The lifting deck of a hospital carrier rests its load on two lengthwise rails, and I'd like you to do those. Zero is the rail's middle.

Two 12 mm plates carry the rail from below, each from 287 to 430 mm either side of zero. Cross members butt against its inner face at ±372 and ±542 and are welded on. The rail ends at ±557, where an end skirt covers it. A 3 mm deck cover lies on top and a 1.5 mm skirt against the outer face. Each takes M4 screws on the rail's centre line at ±160 and ±450.

Cover and plates may stand up to 34 mm apart. A trolley packed to one side puts nearly all its 700 kg on one rail, 6.8 kN spread over 1,080 mm. The deck gets wiped down with cleaning agents. 300 rails a year.

Between the supports the rail spans 574 mm. Spread over 1,080 mm, 6.8 kN is 6.3 N/mm, so the middle sees at most 6.3 x 574² / 8 = 259 N m. A square tube of 30 x 30 x 4 with rounded corners has a section modulus of about 2,900 mm³, which gives 89 MPa. That is comfortable for 304 and stays within the 34 mm of height.

A tube also offers flat faces for everything that meets it: cover on top, skirt outside, cross members inside. The 4 mm wall takes M4 threads directly, with more than five turns, so nothing has to be fitted inside a closed tube.

Making it needs only a saw cut at 1,114 mm and eight tapped holes, four in the top and four in the outer face at the same stations. 304 welds to the rest of the deck and needs no coating.

The part in CadQuery (millimetres):

```python
"""Deck rail."""

import cadquery as cq

DECK_LENGTH = 1120
RAIL = 30
RAIL_WALL = 4
END_SKIRT_T = 3
DECK_END = DECK_LENGTH / 2 - END_SKIRT_T
DECK_SCREWS = (-450, -160, 160, 450)


def holes(plane, points, d, depth):
    return cq.Workplane(plane).workplane(offset=RAIL / 2).pushPoints(points).circle(d / 2).extrude(-depth)


def box_tube(side, wall, length):
    """Square tube along y."""
    outer = cq.Workplane("XY").box(side, length, side).edges("|Y").fillet(wall + 1)
    bore = cq.Workplane("XY").box(side - 2 * wall, length, side - 2 * wall).edges("|Y").fillet(1)
    return outer.cut(bore)


def make_deck_rail():
    return (
        box_tube(RAIL, RAIL_WALL, 2 * DECK_END)
        .cut(holes("XY", [(0, y) for y in DECK_SCREWS], 4, RAIL_WALL))
        .cut(holes("YZ", [(y, 0) for y in DECK_SCREWS], 4, RAIL_WALL))
    )


result = make_deck_rail()
```
